- Cushions the outer side of a quadcopter's arm strip when the folded frame hits the floor.
- Datum: the strip's tip; distances run along its outer face, which is 10 mm high.
- Screw heads 2.8 mm wide sit at 41.5 mm and must stay free.
- At 84.5 mm the strip's face meets the plane of a connector's back, which turns outward by 36.5°. A foam pad 3 mm thick starts on that back 0.9 mm further on; no hard edge may show between that pad and this part.
- The strip bends sideways by up to 55° and must spring back, so nothing here may stiffen it.
- 160 a year, indoors.

A soft visco-elastic foam, 3 mm thick to match the pad beside it, follows the strip's bending without stiffening it noticeably. It covers the full 10 mm of height and starts at 44.5 mm, which leaves 1.6 mm beside the screw heads.

The inner corner is the difficult place. A straight piece would stop short of the connector and leave its edge bare. So the foam runs straight for 38 mm, then curves outward through 26° and ends at the pad's side. Its free face has a radius of 3 mm there, the face toward the strip 6.

Such foam springs back from a warm form, so the curve is cut, not bent: the side profile is water-jet-cut from 10 mm sheet, whose thickness gives the height. Transfer tape on the straight 38 mm sticks it to the strip. The section is symmetrical about mid-height, so the same piece fits strips of either hand.

The part in CadQuery (millimetres):

```python
"""Arm foam. Origin at its outer end, on the face that is stuck to the strip."""

import math
import cadquery as cq

TIP_R = 104.7  # from the quadcopter's middle to a strip's tip
STRIP_ANGLE = 8.5  # each strip leans so far toward its arm's middle line
FOAM = 3
GLASS = 0.3  # fibreglass sheet
CASE_FLAT = 19
CONNECTOR_T = 5
CONNECTOR_W = 10
STRIP_H = 10
FOAM_END_AT = 44.5
FOAM_BEND = 3  # inside radius


def arm_foam_sizes():
    """Its straight length, and the angle through which its root curves round to the side of the joint pad."""
    outer = FOAM_BEND + FOAM
    corner = 45 - STRIP_ANGLE
    # x outward, from the middle of the joint's mating face
    run_x, run_y = math.sin(math.radians(corner)), math.cos(math.radians(corner))
    tip = TIP_R * math.cos(math.radians(45))
    end_x = tip - FOAM_END_AT * run_x + GLASS * run_y - CASE_FLAT
    end_y = tip - FOAM_END_AT * run_y - GLASS * run_x
    to_corner, tangent = (end_x - CONNECTOR_T) / run_x, outer * math.tan(math.radians(corner / 2))
    under_pad = CONNECTOR_W / 2 - (end_y - to_corner * run_y - tangent)
    return to_corner - tangent, corner - math.degrees(math.asin(under_pad / outer))


straight, angle = arm_foam_sizes()
root = (
    cq.Workplane("YZ", origin=(straight, 0, 0))
    .center(0, FOAM / 2)
    .rect(STRIP_H, FOAM)
    .revolve(angle, (0, FOAM / 2 + FOAM_BEND, 0), (-1, FOAM / 2 + FOAM_BEND, 0))
)
foam = cq.Workplane("XY").box(straight, STRIP_H, FOAM, centered=(False, True, False)).union(root)

result = foam
```
